Beginners fly this 16 g quadcopter into walls. One protector for each rotor, four a craft and 800,000 a year, keeps the wall off the blades.

Datum: motor axis, floor z = 0, +x outward along the arm.
- Blades: tips at 15 mm radius, middle plane z 24.1.
- Motor cup to hold on to: diameter 7.6 from z 6.5 to 7.7, then 8.2 from z 8.0 to 10.1.
- Two feet run down from the cup to the floor on the y axis, within y ±4.62 and 2.85 wide.
- A bulge on the inner side, 4.3 wide, reaches x -5.3 above z 8.9. Motor leads pass below it, out to x -4.1.
- Nothing beyond 24 mm radius.
- Worst knock: the whole craft at 1 m/s on one protector, 8 mJ, without touching a blade.
- Fitted and removed by hand; as light as possible.

The knock has to be absorbed by bending, so I use PP, which flexes without cracking, injection moulded in one piece.

- A bow 1.1 mm thick covers 114 degrees on the outer side. At its middle it rises to z 24.4, level with the blades and 7.5 mm outside their tips; a pad inside it stays lower.
- Two curved spokes, 1.1 mm wide and 2.2 mm deep at the root, pass under the rotor and flare into the bow.
- The collar's two bores are 0.08 mm tight on the cup, and it stops on the step between the diameters. It is relieved for feet and leads, and its inner side ends below the bulge.

The knock sets the bow's radius. At an inner radius of 19.2 mm, 4.2 mm outside the blade tips, the bow's give is estimated at 1.9 mm/N, so it would take 4.2² / (2 x 1.9) = 4.6 mJ before it met a blade. That misses the 8 mJ by 3.4 mJ. So the inner radius is 22.5 mm, which leaves 7.5 mm to the blade tips and puts the outside at 23.6 mm. Even if the give grows with the cube of the radius, to 3.1 mm/N, the bow takes 7.5² / (2 x 3.1) = 9.1 mJ. The larger radius adds about 0.03 g to each protector, which the knock makes necessary. The spokes' strength against a side knock near 3 N is still to be tested.

The part in build123d (millimetres):

```python
"""Guard."""

import functools
import math
from build123d import *

BELLY_WALL = 1
DRAFT = 1.5
CUP_R, CUP_FLOOR = 3.8, 6.5
SEAT_R, SEAT_FROM, SEAT_TO = 4.1, 8, 10.1
CUP = [(CUP_R, CUP_FLOOR), (CUP_R + 0.03, SEAT_FROM - 0.3), (SEAT_R, SEAT_FROM), (SEAT_R + 0.03, SEAT_TO)]  # the two steps that a guard's collar grips
FOOT = [(0, 2.05, 3.6, 1.7), (1.5, 1.7, 3.9, 2.2), (7, 1.1, 4.5, 2.75), (12.9, 2.6, 4.62, 2.85)]  # z, inner and outer face, width
CHANNEL_W = 4.3
CHANNEL_REACH = 5.3
CHANNEL_CORNER = 1.6
GUARD_R, GUARD_T, GUARD_SPAN = 22.5, 1.1, 114
GUARD_MIDDLE, GUARD_TIP = (22.2, 24.4), (21.8, 23)  # the bow's lower and upper edge; its middle covers the blade tips
PAD_SPAN, PAD_T, PAD_Z = 20, 0.8, (21.7, 23.5)
SPOKE_ANGLE, SPOKE_W, SPOKE_FLARE = 34.5, 1.1, 1
SPOKE_BACK = [(4.5, 9.5), (15.9, 13.5), (22.2, 23)]  # radius and height of a spoke's upper edge
SPOKE_KEEL = [(4.5, 7.3), (17.1, 11.9), (23.4, 22.6)]  # and of its keel
BAND_R, BAND_Z, SLEEVE_R, SLEEVE_Z = 5.15, (8.3, 9.9), 4.85, (5.6, 8.7)
COLLAR_T, COLLAR_GRIP = 0.8, 0.08  # the collar is 0.08 tight on the diameters of seat and cup, and stops on the step between them


def tan(degrees):
    return math.tan(math.radians(degrees))


OUTWARD = (Align.MIN, Align.CENTER, Align.CENTER)


def tapered(width, length, corner, start, end, draft=DRAFT):
    """A block with round corners, of that size at start and narrower toward end."""
    with BuildPart() as block:
        for z, less in ((start, 0), (end, abs(end - start) * tan(draft))):
            with BuildSketch(Plane.XY.offset(z)):
                RectangleRounded(width - 2 * less, length - 2 * less, corner - less / 2)
        loft()
    return block.part


def turned(points, round_at=(), radius=0, arc=360):
    """A solid of revolution about z from its (r, z) corners, some of them rounded; an arc lies evenly about +x."""
    with BuildPart() as solid:
        with BuildSketch(Plane.XZ.rotated((0, 0, -arc / 2))) as profile:
            Polygon(*points, align=None)
            if round_at:
                fillet([profile.vertices().sort_by_distance(points[k])[0] for k in round_at], radius)
        revolve(axis=Axis.Z, revolution_arc=arc)
    return solid.part


def wire_channel(inset, start, end):
    """The bulge on a cup's inner side in which the motor leads rise."""
    return Pos(-CHANNEL_REACH / 2 - 0.5, 0, 0) * tapered(CHANNEL_REACH - 1 - 2 * inset, CHANNEL_W - 2 * inset, CHANNEL_CORNER - inset, start, end, -DRAFT)


def foot_pocket(out, start, end, draft):
    """The outline of a pod's two feet, grown by out."""
    _, _, rib, rib_w = FOOT[-1]
    return tapered(rib_w + 2 * out, 2 * (rib + out), 0.7 + out, start, end, draft)


@functools.cache
def collar_bore():
    """The pod's own two steps, with a lead-in, and room for its feet, its wire channel and the motor's leads."""
    (cup, _), *steps, (seat, _) = [(r - COLLAR_GRIP / 2, z) for r, z in CUP]
    low, high = SLEEVE_Z[0], BAND_Z[1]
    with BuildPart() as bore:
        add(turned([(0, low), (cup - 0.02, low), *steps, (seat, high - 0.3), (seat + 0.2, high), (0, high)]))
        add(foot_pocket(0.05, high, low, 0.7))
        add(wire_channel(BELLY_WALL + 0.05, low, high))
    return bore.part


def guard_spoke():
    """A curved rib that flares into the bow."""
    with BuildPart() as spoke:
        with BuildSketch(Plane.XZ):
            with BuildLine():
                ThreePointArc(*SPOKE_BACK)
                Line(SPOKE_BACK[-1], SPOKE_KEEL[-1])
                ThreePointArc(*SPOKE_KEEL)
                Line(SPOKE_KEEL[0], SPOKE_BACK[0])
            make_face()
        extrude(amount=SPOKE_W / 2 + SPOKE_FLARE - 0.1, both=True)
        with BuildSketch(Plane((0, 0, 0), (0, 0, 1), (1, 0, 0))) as flare:
            bow = GUARD_MIDDLE[0]
            Rectangle(bow, SPOKE_W, align=OUTWARD[:2])
            with Locations((bow, 0)):
                Rectangle(GUARD_T, SPOKE_W + 2 * SPOKE_FLARE + 0.2, align=OUTWARD[:2])
            fillet([v for v in flare.vertices() if abs(v.X - bow) + abs(abs(v.Y) - SPOKE_W / 2) < 0.01], SPOKE_FLARE)
        extrude(amount=GUARD_R + GUARD_T, mode=Mode.INTERSECT)
    return spoke.part


with BuildPart() as band:  # the collar's wide step, which runs round the outer side from foot to foot
    add(turned([(0, BAND_Z[0]), (BAND_R, BAND_Z[0]), (BAND_R - 0.03, BAND_Z[1]), (0, BAND_Z[1])], arc=220))
    for end in (SLEEVE_Z[0], BAND_Z[1]):
        add(foot_pocket(COLLAR_T, SLEEVE_Z[1], end, 1))
with BuildPart() as guard:
    for k in range(-6, 7):  # the bow, which arches down toward its tips
        low, high = (middle + (tip - middle) * (k / 6) ** 2 for middle, tip in zip(GUARD_MIDDLE, GUARD_TIP))
        with BuildSketch(Plane.XZ.rotated((0, 0, GUARD_SPAN * k / 12))):
            with Locations((GUARD_R + GUARD_T / 2, (low + high) / 2)):
                RectangleRounded(GUARD_T, high - low, 0.25)
    loft()
    add(turned([(GUARD_R - PAD_T, PAD_Z[0]), (GUARD_R + 0.4, PAD_Z[0]), (GUARD_R + 0.4, PAD_Z[1]), (GUARD_R - PAD_T, PAD_Z[1])], (0, 3), 0.25, PAD_SPAN))
    with Locations(Rot(0, 0, SPOKE_ANGLE), Rot(0, 0, -SPOKE_ANGLE)):
        add(guard_spoke())
    add([band.part, turned([(0, SLEEVE_Z[0]), (SLEEVE_R - 0.08, SLEEVE_Z[0]), (SLEEVE_R, SLEEVE_Z[1]), (0, SLEEVE_Z[1])])])
    add(wire_channel(BELLY_WALL - COLLAR_T, *SLEEVE_Z))
    add(collar_bore(), mode=Mode.SUBTRACT)

result = guard.part
```
